This panel closes the back of a dispensing robot's base and is the technician's way in. It carries four bought units and must come off with them attached.

Positions are from the middle of the bottom edge, x to the right as seen from the machine's front:

- Opening: 556 mm wide, 101.5 mm high. The frame has M4 threads at x = ±273, heights 18 and 85.
- All units are centred at height 51.
- Mains inlet, x = -225: body 28 x 32 mm, two M3 screws 40 mm apart across.
- Fan, 60 mm, x = -130: M4 threads on a 50 mm square. It needs a finger-safe air opening.
- Temperature controller, x = -55: body 44.7 x 21.9 mm, held by its own clips.
- Air regulator, x = 235: knob 20 mm, gauge 22 mm (28 above), inlet 12 mm (26 below); M4 threads at ±15.5 across.
- Protective earth connection needed.
- 200 a year, indoor use.

A flat sheet is enough, because the frame supports both ends and the units are light. I laser-cut it from 1.52 mm DC01 and powder coat it; there are no folds to catch as it comes out of the opening. At 555 x 101.2 mm it leaves half a millimetre at each side.

Each unit gets its own opening: 28.5 x 32.5 mm for the inlet, 45 x 22.2 mm for the controller, and round holes 1 mm over the regulator's three ports. In front of the fan, seven upright slots 4 mm wide fill a 56 mm circle, narrow enough to stop a finger.

The inlet's screws need threads that stay with the panel, so two holes take self-clinching M3 nuts. A 4 mm hole beside the inlet takes a pressed earth stud, so the earth joint doesn't depend on painted faces under the corner screws. Stud and nuts are pressed into the bare sheet before the powder coat, because powder in their holes would insulate the stud and narrow the fit. Their threads are masked, and so is a 10 mm circle round the stud on the inner face, where the earth cable's lug sits.

The model, in CadQuery:

```python
"""Rear panel. The service hatch: fuses, plug strip and valve stand right behind it. It carries mains inlet, fan, temperature controller and air regulator.
z = 0 is the bench, 27 mm below the panel's bottom edge, so heights here are 27 more than in the brief; the outer face is y = 300."""

import math
import cadquery as cq

SIDES = (-1, 1)
SHEET = 1.52
CLINCH = {3: (4.2, 6.3, 1.5), 4: (5.4, 7.9, 2)}  # self-clinching nuts: hole, body, height
DECK = 130
BOTTOM = 27
REAR = 300  # y of the base's rear face
FRAME_X = 278
WEB = 10
REAR_SCREWS = [(s * (FRAME_X - WEB / 2), z) for s in SIDES for z in (45, 112)]
PANEL_EARTH = (-188, 48)
REAR_Z, INLET_X, FAN_X, CONTROLLER_X, REGULATOR_X = 78, -225, -130, -55, 235
INLET_PITCH, FAN_HOLES, REGULATOR_HOLES = 40, [(a * 25, b * 25) for a in SIDES for b in SIDES], [(s * 15.5, 0) for s in SIDES]
REGULATOR_PORTS = [(0, 0, 20), (0, 28, 22), (0, -26, 12)]  # knob, gauge, inlet: x, z, diameter


def moved(points, dx, dy=0):
    return [(x + dx, y + dy) for x, y in points]


def pair(centre, pitch):
    return [(centre[0] + s * pitch / 2, centre[1]) for s in SIDES]


def plate(x, z, width, height, r):
    """A sheet with rounded corners, centred on (x, z), its outer face at the rear."""
    return (
        cq.Workplane("XZ", origin=(0, REAR, 0))
        .moveTo(x, z)
        .rect(width, height)
        .extrude(SHEET)
        .edges("|Y")
        .fillet(r)
    )


top = DECK - SHEET - 0.3
panel = plate(0, (BOTTOM + top) / 2, 2 * FRAME_X - 1, top - BOTTOM, 1)

# fan grille
for k in range(-3, 4):
    length = 2 * math.sqrt(28 ** 2 - (6.5 * k) ** 2)
    panel = panel.pushPoints([(FAN_X + 6.5 * k, REAR_Z)]).slot2D(length, 4, 90).cutBlind(SHEET)

# mains inlet and temperature controller
panel = panel.cut(plate(INLET_X, REAR_Z, 28.5, 32.5, 1))
panel = panel.pushPoints([(CONTROLLER_X, REAR_Z)]).rect(45, 22.2).cutBlind(SHEET)

# air regulator
for x, z, d in REGULATOR_PORTS:
    panel = panel.pushPoints([(REGULATOR_X + x, REAR_Z + z)]).circle((d + 1) / 2).cutBlind(SHEET)

screws = REAR_SCREWS + moved(FAN_HOLES, FAN_X, REAR_Z) + moved(REGULATOR_HOLES, REGULATOR_X, REAR_Z)
result = (
    panel.pushPoints(screws)
    .circle(4.5 / 2)
    .cutBlind(SHEET)
    .pushPoints(pair((INLET_X, REAR_Z), INLET_PITCH))
    .circle(CLINCH[3][0] / 2)
    .cutBlind(SHEET)
    .pushPoints([PANEL_EARTH])
    .circle(4 / 2)
    .cutBlind(SHEET)
)
```
